- Outer left wall of a sideboard. It carries a door, one end of a shelf and the top. 3,000 a year, plus as many mirrored.
- Datum: inner face, lower edge, mid-depth; u to the rear, h up.
- Floor at h = 0 and top at h = 558, both reaching 19 mm outward from the inner face. From each stand 34 mm cam bolts at u = ±108 (15 x 12 cams, 7 mm way) and 8 x 30 dowels at u = ±140 with 12 mm of bore in the floor or top, all 8 mm behind the inner face.
- Hinge plates, 5 mm thick: 3.5 x 16 screws at u = -144, h = 77, 109, 449, 481.
- Shelf pins, 5 mm, entering 7.5 mm: u = -142 and 147, six heights from 199 to 359.
- Back: 3 mm sheet, front face at u = 184, reaching 4.5 mm into this wall; it slides down from above.
- Depth from u = -197 to 197, with a 1 mm band in front.
- Loads: 2.5 kg door, 50 N from the shelf, up to 200 N down from the top.

Every fitting here works from the inner face or an edge, so the outer face can stay unbroken walnut foil. I use 18 mm MDF, sawn, routed from one side and bored in the edges. The cam bores are 15.2 mm wide, so the cams turn freely, and 12.5 mm deep, which leaves 5.5 mm behind them.

Each cam sits 34 mm from its edge, where a 7 mm bore, 30 mm deep, lets the bolt's head into it. The dowel bores beside them go 20 mm deep.

The back's groove is 4 mm wide and 5 mm deep and runs out at both ends, so the sheet can drop in from above. Behind it, 9.5 mm of board hides the sheet's edge. Pin bores are 10 mm deep, and the hinge screws get 2.5 mm pilots. The board is cut 1 mm short in front for the band.

The part in FreeCAD (millimetres):

```python
"""Left side."""

import FreeCAD as App
import Part
from FreeCAD import Vector

DEPTH, HEIGHT = 394, 787
CLEAR = 185  # floor to underside
SLAB_T = 22
SIDE_T = 18
BAND_T = 1  # edge band on the front edges, within the overall depth
THIN_T, BACK_INSET = 3, 10  # back
GROOVE_W = THIN_T + 1
GROOVE_DEEP = 5
OPEN_H = HEIGHT - CLEAR - 2 * SLAB_T
BACK_Y = DEPTH / 2 - BACK_INSET - THIN_T  # the back's inner face
GROOVE_Y = BACK_Y + THIN_T / 2
BOTH = (-1, 1)
FRONT_T = 16
FRONT_Y = FRONT_T - DEPTH / 2  # the fronts' back faces
BUMPER_H = 2
DIVIDER_Y = FRONT_Y + BUMPER_H  # the dividers' front edges
DOWEL_EDGE = (8, 20)
CAM_BORE = (15.2, 12.5)
BOLT_WAY = (7, 30)
PIN_BORE = (5, 10)  # system 32 shelf pin
HINGE_PILOT = (2.5, 12.5)
JOINT_IN = 8
CAM_B = 34
CAM_YS = (-108, 108)
DOWEL_YS = (-140, 140)
UPRIGHT_ENDS = [(0, -1), (OPEN_H, 1)]  # lower and upper edge, and the way that each looks
CAMS = [(y, h - n * CAM_B) for h, n in UPRIGHT_ENDS for y in CAM_YS]
PIN_INSET = 37
PIN_PITCH = 32
PIN_HS = [OPEN_H / 2 + (k - 2.5) * PIN_PITCH for k in range(6)]
PIN_YS = (DIVIDER_Y + PIN_INSET, BACK_Y - PIN_INSET)
PIN_HOLES = [(y, h) for y in PIN_YS for h in PIN_HS]
HINGE_RISE = 186
ARM_SCREW_BACK = 37
ARM_SCREW_GAP = 32
ARM_SCREWS = [
    (FRONT_Y + ARM_SCREW_BACK, OPEN_H / 2 + v * HINGE_RISE + s * ARM_SCREW_GAP / 2)
    for v in BOTH
    for s in BOTH
]


def board(x0, x1, y0, y1, thickness):
    """Every board lies with its main bored face on z = 0."""
    return Part.makeBox(x1 - x0, y1 - y0, thickness, Vector(x0, y0, -thickness))


def face_bores(points, size):
    """Bores down into the main face."""
    return [
        Part.makeCylinder(size[0] / 2, size[1], Vector(x, y, 0), Vector(0, 0, -1))
        for x, y in points
    ]


def edge_bores(ys, size, h, n):
    """Bores into the edge at height h, which looks along n * Y."""
    return [
        Part.makeCylinder(size[0] / 2, size[1], Vector(y, h, -JOINT_IN), Vector(0, -n, 0))
        for y in ys
    ]


def upright(front, rear, thickness):
    body = board(front + BAND_T, rear, 0, OPEN_H, thickness)
    bores = face_bores(CAMS, CAM_BORE)
    for h, n in UPRIGHT_ENDS:
        bores += edge_bores(CAM_YS, BOLT_WAY, h, n)
        bores += edge_bores(DOWEL_YS, DOWEL_EDGE, h, n)
    for bore in bores:
        body = body.cut(bore)
    return body


result = upright(-DEPTH / 2, DEPTH / 2, SIDE_T)
groove = Part.makeBox(
    GROOVE_W, OPEN_H, GROOVE_DEEP, Vector(GROOVE_Y - GROOVE_W / 2, 0, -GROOVE_DEEP)
)
result = result.cut(groove)
for bore in face_bores(PIN_HOLES, PIN_BORE) + face_bores(ARM_SCREWS, HINGE_PILOT):
    result = result.cut(bore)

Part.show(result)
```
